- This is the elbow end of a running robot's upper arm: it holds the elbow's drive and joins it to the arm tube.
- Datum: the elbow axis and the arm's mid-plane.
- The drive is 58 mm across and 60 mm long, and lies along the axis. Its bearing face is 31 mm to one side; six M3 screws on a 50 mm circle hold it there, and its output needs a 39.5 mm opening.
- The tube, 55 mm outside and 52 mm inside, ends 45 mm above the axis. It has six radial screw holes 9 mm from its end.
- A cap of 64 mm closes the drive's far end at 39 mm, with three fingers that catch about 7 mm inside.
- The forearm's fork sweeps round the axis at 32.7 mm radius, through 130°. Its cheek turns 36 mm from the mid-plane, on the drive's output side; at full bend a crook 57 mm wide takes in the neck.
- A 5 mm cable comes down the tube to the drive's rear.
- Bending and twisting peak at 22 N m. Outdoors; 60 a year.

A barrel for the drive has to blend into a round tube, with a cable way between them. PA12 printed from powder makes that in one piece, and sixty a year would not repay a mould.

The barrel is 64 mm outside and 58.4 mm inside, a wall of 2.8 mm that clears the fork by 0.7 mm. Its end wall is 4 mm thick. Nylon would creep under the drive's screws, so the wall has a 1.5 mm recess and six 7.7 mm holes for a metal ring with sleeves, bedded in epoxy. The screws then clamp metal on metal.

Above, a spigot of 51.7 mm enters the tube by 18 mm. Its wall is 8.35 mm thick to give the six thread-forming screws length: twisting puts only 22 / 0.026 / 6 = 141 N on each. Bending, if the screws alone take it, puts 22 / (4 × 0.026 × cos 30°) = 244 N on four of them. Both at once make 282 N, a mean pressure of 282 / (2.9 × 7.8) = 12 MPa on nylon that bears some 45 MPa. A groove near the barrel's mouth catches the cap. A 14 mm wide passage leads the cable to the drive, and a slot in the neck vents the shell. Left open, that slot of 34 x 4 mm would let rain in, and its level floor would lead the water into the cable's passage and down to the drive's rear. So a self-adhesive breathable waterproof membrane of 46 x 12 mm covers it. It sits midway in the 13 mm between barrel and tube, and laps the slot by at least 3.5 mm all round. The neck is sanded and lacquered there first, because adhesive seals poorly on raw printed nylon.

The part in build123d (millimetres):

```python
"""Elbow shell."""

import math
from bisect import bisect
from dataclasses import dataclass
from itertools import accumulate
from build123d import *

BEARING_FIT = 0.01


@dataclass(frozen=True)
class Gearing:
    """A two-stage planetary set with its output bearing and output face"""
    name: str
    output: str  # the size of flange and bearing
    torque: tuple  # rated and peak N m
    bearing: tuple  # bore, outside, width
    shoulder: float  # bore of the faces that hold its outer ring
    collar: float  # of the flange, behind its inner ring
    ring: float
    module: float
    pitches: tuple  # diameters: output sun, output planet, input pinion
    faces: tuple  # tooth widths: output stage, input stage
    cheeks: tuple  # of the planet cage: front, rear
    dowel: float
    dowel_out: float  # how far the dowels stand out of the flange, into the link
    proud: float  # of the output face, before the bearing
    screw: float
    circle: float  # of screws and dowels
    pilot: float
    rotor_bearing: tuple
    sleeve: float  # of the pinion, wider than its tooth tips, over which the rotor's hub passes to sit on it
    key: tuple  # on that sleeve: width, height
    clip: tuple = ()  # spiral ring before the bearing: groove, outside, thickness
    nut: tuple = ()  # or a ring nut: thickness, pitch, and how far the thread's relief reaches under the bearing
    seat_fit: float = BEARING_FIT  # of the outer ring in the housing
    dog: float = 0  # length of the flats, where the dowels stand on dogs that are pressed into radial slots of the flange

    ring_pitch = property(lambda g: g.pitches[0] + 2 * g.pitches[1])
    planet_sweep = property(lambda g: g.ring_pitch + 2 * g.module)
    relief = property(lambda g: (g.bearing[0] - 1.6 * g.nut[1], 2 * g.nut[1]))  # diameter, width
    ratio = property(lambda g: round((1 + g.ring_pitch / g.pitches[0]) * (1 + g.ring_pitch / g.pitches[2]), 1))
    start = property(lambda g: g.bearing[2] + g.collar)
    teeth = property(lambda g: g.start + g.cheeks[0])
    carrier = property(lambda g: g.teeth + g.faces[0] + g.cheeks[1] + END_FLOAT)
    sun_z = property(lambda g: g.carrier + g.cheeks[1] + END_FLOAT)
    end = property(lambda g: g.sun_z + g.faces[1] + END_FLOAT + THRUST_PLATE)


@dataclass(frozen=True)
class Drive:
    """A joint drive. Its axis is Z, the output bearing's face lies on z = 0 and the motor behind it."""
    name: str
    gear: Gearing
    od: float
    motor: tuple  # outside, stack, end winding, air gap diameter, rotor bore, rim, slots, poles
    stack_z: float
    seat: float  # z of the mounting face
    mount: tuple  # screw, circle, count
    small: float  # cover and board screws
    cover_angles: tuple
    shield_angles: tuple
    board: tuple  # diameter, screw circle, screw angles
    cover_height: float

    slim = property(lambda d: d.board is SMALL_BOARD)
    family = property(lambda d: "Small" if d.slim else "Leg")
    rim_z = property(lambda d: d.stack_z + d.motor[1] + d.motor[2] + 2.5)
    shield_z = property(lambda d: d.rim_z + 1.5)
    board_z = property(lambda d: d.shield_z + BOARD_GAP)
    back_z = property(lambda d: d.shield_z + d.cover_height)
    cover_circle = property(lambda d: (d.od + d.motor[0]) / 2)
    lead_r = property(lambda d: round((d.motor[0] / 2 - d.motor[5] + d.motor[3] / 2 + 1.3) / 2))


BOARD_GAP = 2.5
SMALL_BOARD = (52, 45, (0, 120, 240))
SMALL_GEAR = Gearing("Small", "Small", (15, 42), (30, 42, 7), 39.5, 1, 47, 0.5, (12, 15, 6), (5, 3), (1.5, 1.2), 4, 4, 5, 3, 22, 10, (8, 16, 5), 12, (2, 0.8), (29, 33.4, 0.66))
SMALL = Drive("Small", SMALL_GEAR, 58, (50, 14, 4, 35, 26, 1.6, 18, 20), 25.5, 0, (3, 50, 6), 2, (60, 180, 300), (30, 150, 270), SMALL_BOARD, 12.5)
END_FLOAT = 0.2
THRUST_PLATE = 0.5
MOUNT_T = 4
DRIVE_SLEEVES = (59, 1.5, 7)
SLEEVE_ROOM = 0.7  # in the printed shells; epoxy fills it
ELBOW_FACE = -36
BARREL_R, DRIVE_BORE, CAP_SEAT = 32, 58.4, 70
ARM_D = 55
ARM_BORE = 52
ARM_END = 45
TUBE_SCREW = 9
TUBE_SCREWS = 6
TUBE_CLOCK = 30
X, Y, Z = Vector(1, 0, 0), Vector(0, 1, 0), Vector(0, 0, 1)
CUT = Mode.SUBTRACT
DOWN = (Align.CENTER, Align.CENTER, Align.MAX)


def polar(r, angle):
    return r * math.cos(math.radians(angle)), r * math.sin(math.radians(angle))


def seat(x, y, z, out=Z, x_dir=None):
    """A place on a face; its Z points out of the material, like a screw's."""
    return Plane((x, y, z), x_dir=x_dir or (Y if abs(out.X) > 0.9 else X), z_dir=out).location


def circle_of(place, diameter, angles, start=0):
    """Places on a bolt circle: a count, or the angles."""
    angles = [start + 360 * k / angles for k in range(angles)] if isinstance(angles, int) else angles
    return [place * Pos(*polar(diameter / 2, a)) for a in angles]


def radial(place, diameter, count, start=45):
    return [place * Rot(0, 0, start + 360 * k / count) * seat(diameter / 2, 0, 0, X) for k in range(count)]


def closed(corners):
    """A face from corners that are one point, or the three points of an arc."""
    edges = []
    for corner, following in zip(corners, corners[1:] + corners[:1]):
        if len(corner) == 3:
            edges.append(Edge.make_three_point_arc(*corner))
        if (corner[-1] - following[0]).length > 1e-6:
            edges.append(Edge.make_line(corner[-1], following[0]))
    return Face(Wire(edges))


def outline(points, radius=0):
    """A sketch through points (u, v) or (u, v, corner radius)."""
    corners = []
    for k, point in enumerate(points):
        p, r = Vector(*point[:2]), point[2] if len(point) > 2 else radius
        a, b = ((Vector(*points[i % len(points)][:2]) - p).normalized() for i in (k - 1, k + 1))
        half = math.radians(a.get_angle(b)) / 2
        corners.append([p + a * (r / math.tan(half)), p + (a + b).normalized() * (r / math.sin(half) - r), p + b * (r / math.tan(half))] if r else [p])
    return closed(corners)


def rect(u0, u1, v0, v1, radius=0):
    return outline([(u0, v0), (u1, v0), (u1, v1), (u0, v1)], radius)


def wrapped(circles, inset=0):
    """A sketch whose edge runs anticlockwise round circles (u, v, r), as a belt does."""
    circles, normals, corners = [(Vector(u, v), r - inset) for u, v, r in circles], [], []
    for (a, r), (b, s) in zip(circles, circles[1:] + circles[:1]):
        normals.append(math.degrees(math.atan2((b - a).Y, (b - a).X) - math.acos((r - s) / (b - a).length)))
    for k, (centre, r) in enumerate(circles):
        turn = (normals[k] - normals[k - 1]) % 360 - 360 * (r < 0)
        corners.append([centre + Vector(*polar(r, normals[k - 1] + turn * f)) for f in (0, 0.5, 1)])
    return closed(corners)


def slab(sketches, axis, start, end, mode=Mode.ADD):
    """Extrudes sketches along an axis. They are drawn in (y, z) for "x", (x, z) for "y" and (x, y) for "z"."""
    plane, way = {"x": (Plane.YZ, X), "y": (Plane.XZ, Y), "z": (Plane.XY, Z)}[axis]
    faces = [Pos(way * min(start, end)) * (plane * s) for s in (sketches if isinstance(sketches, list) else [sketches])]
    return extrude(faces, abs(end - start), dir=way, mode=mode)


def turned(points, place=Location(), mode=Mode.ADD):
    """Revolves a profile of (diameter, z) about the place's Z; a third number chamfers that corner."""
    corners = []
    for k, point in enumerate(points):
        before, p, after = (Vector(q[0] / 2, 0, q[1]) for q in (points[k - 1], point, points[(k + 1) % len(points)]))
        corners += [[p + (q - p).normalized() * point[2]] for q in (before, after)] if len(point) > 2 else [[p]]
    revolve(place * closed(corners), Axis.Z.located(place), mode=mode)


def ring(inside, outside, z0, z1, place=Location(), mode=Mode.ADD, edge=0):
    turned([(d, z, edge) if edge and d else (d, z) for d, z in ((inside, z0), (outside, z0), (outside, z1), (inside, z1))], place, mode)


def holes(places, diameter, depth):
    with Locations(*places):
        Cylinder(diameter / 2, depth, align=DOWN, mode=CUT)


def section(x, y0, y1, z0, z1, n, mid, slope, side):
    """The outline across X at x: y0 to y1 wide at height mid, z0 to z1 high. n: 2 an ellipse, 3 full, 6 nearly square; (above, below) if they differ. Both halves lean in from mid by slope, the draft."""
    y, half, edges = (y0 + y1) / 2, (y1 - y0) / 2, []
    for high, power in zip((z1 - mid, z0 - mid), n if isinstance(n, tuple) else (n, n)):
        if abs(high) < 1e-6:
            edges.append(Edge.make_line((x, y1, mid), (x, y0, mid)))
            continue
        lean = min(slope * abs(high), 0.6 * half)
        turns = [k * math.pi / 400 for k in range(401)]
        rise = [abs(math.sin(t)) ** (2 / power) if 0 < k < 400 else 0 for k, t in enumerate(turns)]
        fine = [Vector(x, y + (half - lean * r) * math.copysign(abs(math.cos(t)) ** (2 / power), math.cos(t)), mid + high * r) for t, r in zip(turns, rise)]
        run = [0, *accumulate((b - a).length for a, b in zip(fine, fine[1:]))]
        spots = [(bisect(run, s := run[-1] * k / 12) - 1, s) for k in range(1, 12)]
        points = [fine[0], *(fine[i] + (fine[i + 1] - fine[i]) * ((s - run[i]) / (run[i + 1] - run[i])) for i, s in spots), fine[-1]]
        ways = [Vector(0, -lean, way * high).normalized() * (run[-1] / 12) for way in (1, -1)]
        edges.append(Edge.make_spline(points, ways, parameters=list(range(13)), scale=False))
    return Wire([edges[side < 0], Edge.make_line((x, y0, mid), (x, y1, mid))] if side else edges)


FRONT = Rot(180, 0, 0)  # turns a drive's frame to look out of its output side


def mount_screws(place, drive):
    return circle_of(place, drive.mount[1], drive.mount[2], 180 / drive.mount[2])


ELBOW_DRIVE = seat(0, ELBOW_FACE + SMALL_GEAR.proud, 0, Y, -Z)


def oval(z, x0, x1, y0, y1, n=2):
    """A level section of a shell: an ellipse for n = 2."""
    return Plane((0, 0, 0), x_dir=Z, z_dir=Y) * section(z, x0, x1, y0, y1, n, (y0 + y1) / 2, 0, 0)


def drive_room(place):
    """Cuts the bore, the seat of the sleeve ring and the cap's groove for a small drive at that place."""
    (outside, thickness, sleeve), face = DRIVE_SLEEVES, place * Pos(0, 0, -MOUNT_T) * FRONT
    ring(0, DRIVE_BORE, 0, CAP_SEAT + 15, place, CUT)
    ring(0, DRIVE_BORE + 1.8, CAP_SEAT - 9.5, CAP_SEAT - 6.5, place, CUT)
    holes([face], SMALL_GEAR.shoulder, MOUNT_T)
    holes([face], outside + SLEEVE_ROOM, thickness)
    holes(mount_screws(face, SMALL), sleeve + SLEEVE_ROOM, MOUNT_T)


def tube_spigot(place, tube_bore):
    """A hollow spigot along the place's Z, with pilots for thread-forming screws."""
    turned([(0, -1), (tube_bore - 0.3, -1), (tube_bore - 0.3, 2 * TUBE_SCREW, 1), (0, 2 * TUBE_SCREW)], place)
    ring(0, tube_bore - 17, -8, 2 * TUBE_SCREW, place, CUT)
    holes(radial(place * Pos(0, 0, TUBE_SCREW), tube_bore, TUBE_SCREWS, TUBE_CLOCK), 2.3, 10)


with BuildPart() as part:
    r = ARM_D / 2
    add(Solid.make_loft([oval(8, -r, r, -33, 38.5, 3.5), oval(27, -r, r, -30, 37, 2.6), oval(ARM_END, -r, r, -r, r)]))
    slab(rect(-40, 40, 0, 50), "y", ELBOW_FACE + SMALL_GEAR.proud + CAP_SEAT - 0.5, 50, CUT)
    turned([(0, -MOUNT_T), (2 * BARREL_R, -MOUNT_T, 0.5), (2 * BARREL_R, CAP_SEAT), (0, CAP_SEAT)], ELBOW_DRIVE)
    tube_spigot(Pos(0, 0, ARM_END), ARM_BORE)
    drive_room(ELBOW_DRIVE)
    slab(outline([(0, 20), (35, 20), (34, 29), (26, 41), (0, 41)]), "x", -7, 7, CUT)  # cable way
    slab(wrapped([(-15, ARM_END - 7, 2), (15, ARM_END - 7, 2)]), "y", -40, 0, CUT)  # vent, covered by a breathable waterproof membrane of 46 x 12

result = part.part
```
